Needed: the outer cover of a greased gear case, which is also the swinging wheel arm of a floor robot. 50,000 a year.

Datum: axle centre and the case's inboard face; x forward, y up, heights outward, mm.
- Case rim at height 13.5. Its inside is the hull of circles at (0, 0) r 20.1, (22.8, -4.0) r 16.6, (41.5, -4.0) r 12.4 and (50.5, 6.7) r 12.4.
- Pilots for 2.2 screws at (-23.8, 0), (33, 14) and (43, -19.5).
- Axle: 4 mm journal, ending at 13.4, in a sintered bush 4 x 8 x 4 at heights 9 to 13. Load up to 30 N. The axle's gear ends at 8.3.
- Second and third axes: 2 mm pins ending at 16.8, up to 17 N each; gears end at 13.1 and 13.3. The second axis's gear is 30.8 across its tips at that end.
- Fourth axis: motor shaft 2.3, ending at 12; its pinion ends at 9.0 and must not creep off.
- Wall of the housing outside: height 18.3.
- Floor dust and hair all round.

This cover is a bearing plate as much as a lid: it holds the axle's outer bush and the outer ends of both gear pins. PC-ABS is tough enough for a wheel arm, and moulding puts all the seats in one piece, so their distances repeat. But its polycarbonate can crack under oil where it stays stretched, and the bush stretches its seat by 0.06 mm on 8, or 0.75 %. The gears' grease and the bush's oil are therefore synthetic hydrocarbon (PAO) types that their makers clear for polycarbonate, and the bush is ordered with that oil in it.

The plate is 2 mm thick. An 11.6 mm boss reaches in to height 8.6 and holds the bush in a press seat. It ends 0.3 mm above the axle's gear and so keeps that in place too. The pins stand in blind holes, in small bosses that rise to 17.6. At 17 N over 2 x 3.3 mm the pressure is 2.6 MPa. The plate's inner face limits the end play of both gears.

A ring round the motor shaft stops 0.4 mm above the pinion, which then can't walk off. A lip 0.4 mm high laps into the case against dust. Two lugs take a screw each, and the third screw passes through the plate itself.

Behind the bush, a 5 mm recess gives the axle's end room. A hole right through the plate would let dust and hair reach the axle's end and its bearing, so the recess is blind, from inside to height 14.2: that clears the axle's end by 0.8 mm and leaves 1.3 mm of plate. The lip is only 0.6 mm wide, because the second axis's gear can move in beside it by its end play. That leaves 0.5 mm to the gear's tips. A lip 1 mm wide would leave 0.1 mm, and the play of bore and pin uses that up.

The model, in FreeCAD:

```python
"""Right arm cover."""

import FreeCAD as App
import Part
from FreeCAD import Vector
from math import acos, atan2, cos, degrees, dist, radians, sin, tan

WALL = 2
DRAFT = 1
SMALL_BOSS = 5
SMALL_CLEAR = 2.4
PINION, WHEEL_44 = (0.5, 12, 0.3), (0.5, 44, -0.3)
PINION_06 = (0.6, 12, 0.3)
WHEEL_50 = (0.6, 50, -0.3)
PINION_08, WHEEL_46 = (0.8, 12, 0.3), (0.8, 46, -0.3)
GEAR_PIN = 2
PIN_Z = 0.8
PIN_L = 16
CASE_DEPTH = 13.5
CASE_R = 12.3
JOURNAL = 4
JOURNAL_BUSH = 8
ARM_SCREWS = [(-23.8, 0), (33, 14), (43, -19.5)]  # from the axle


def polar(r, angle, about=(0, 0)):
    return about[0] + r * cos(radians(angle)), about[1] + r * sin(radians(angle))


def wrap_line(circles, z):
    """The line of a belt round circles (x, y, r) that are listed anticlockwise."""
    runs = list(zip(circles, circles[1:] + circles[:1]))
    outward = [degrees(atan2(b[1] - a[1], b[0] - a[0]) - acos((a[2] - b[2]) / dist(a[:2], b[:2]))) for a, b in runs]
    edges = []
    for k, (a, b) in enumerate(runs):
        start = outward[k - 1]
        sweep = (outward[k] - start) % 360
        arc = [Vector(*polar(a[2], start + sweep * t, a), z) for t in (0, 0.5, 1)]
        edges.append(Part.Arc(*arc).toShape())
        edges.append(Part.LineSegment(arc[2], Vector(*polar(b[2], outward[k], b), z)).toShape())
    return Part.Wire(edges)


def wrap(circles, low, high, grow=0):
    face = Part.Face(wrap_line([(x, y, r + grow) for x, y, r in circles], low))
    return face.extrude(Vector(0, 0, high - low))


def peg(places, d, wide, narrow, draft=DRAFT):
    """Round bosses or holes of diameter d at the level wide."""
    height = abs(narrow - wide)
    up = Vector(0, 0, 1 if narrow > wide else -1)
    solids = []
    for x, y in places:
        base = Vector(x, y, wide)
        if draft:
            solids.append(Part.makeCone(d / 2, d / 2 - height * tan(radians(draft)), height, base, up))
        else:
            solids.append(Part.makeCylinder(d / 2, height, base, up))
    return solids


def seat(d, mouth, floor):
    """A press seat on the axis: it leads in with draft, and grips on its last 3 mm."""
    grip = floor - 2.9
    lead = Part.makeCone(d / 2 + 0.08, d / 2 - 0.03, grip - mouth, Vector(0, 0, mouth))
    return lead.fuse(Part.makeCylinder(d / 2 - 0.03, floor - grip, Vector(0, 0, grip)))


def pitch_r(gear):
    return gear[0] * gear[1] / 2


def centres(a, b):
    return pitch_r(a) + pitch_r(b)


def train(*stages):
    """The axes of a gear train from its output, for stages of (driven, driver, direction)."""
    axes = [(0, 0)]
    for driven, driver, direction in stages:
        axes.append(polar(centres(driven, driver), direction, axes[-1]))
    return axes


ARM_STAGES = [(WHEEL_46, PINION_08, -10), (WHEEL_50, PINION_06, 0), (WHEEL_44, PINION, 50)]  # 58.6 to 1
ARM_AXES = train(*ARM_STAGES)
ARM_ROOM = [(*p, r) for p, r in zip(ARM_AXES, (20, 16.5, CASE_R, CASE_R))]


def gear_cover(room, depth, lugs, lug_d, hole, axes):
    """The cover of a gear case, with a lip that laps into the case against dust."""
    plate = wrap(room, depth, depth + WALL, grow=WALL - 0.15)
    lip = wrap(room, depth - 0.4, depth)
    lip = lip.cut(wrap(room, depth - 0.4, depth, grow=-0.6))  # narrow, to stay clear of the gears' tips
    for lug in peg(lugs, lug_d + 0.4, depth, depth - 0.4, 0):
        lip = lip.cut(lug)
    bosses = peg(lugs, lug_d, depth, depth + WALL, 0)
    holes = peg(lugs, hole, depth, depth + WALL, 0)
    # this ring keeps the pinion on its shaft
    bosses += peg(axes[3:], 5.6, depth, 9.4)
    holes += peg(axes[3:], 3.1, 9.4, depth)
    pins = axes[1:3]
    bosses += peg(pins, 4.6, depth + WALL, PIN_Z + PIN_L + 0.8)
    holes += peg(pins, GEAR_PIN + 0.1, depth, PIN_Z + PIN_L + 0.1, 0.5)
    cover = plate.multiFuse([lip] + bosses).removeSplitter()
    for tool in holes:
        cover = cover.cut(tool)
    return cover


BUSH_Z = (-3, CASE_DEPTH - 4.5)


def make_right_arm_cover():
    cover = gear_cover(ARM_ROOM, CASE_DEPTH, ARM_SCREWS, SMALL_BOSS, SMALL_CLEAR, ARM_AXES)
    cover = cover.fuse(peg([(0, 0)], JOURNAL_BUSH + 3.6, CASE_DEPTH, BUSH_Z[1] - 0.4)[0]).removeSplitter()
    cover = cover.cut(seat(JOURNAL_BUSH, BUSH_Z[1] - 0.4, BUSH_Z[1] + 4))  # it stays stretched: only grease and oil that are safe for polycarbonate
    cover = cover.cut(peg([(0, 0)], JOURNAL + 1, BUSH_Z[1] + 4, CASE_DEPTH + 0.7, 3)[0])  # room for the axle's end, blind against dust
    return cover.removeSplitter()


result = make_right_arm_cover()
Part.show(result)
```
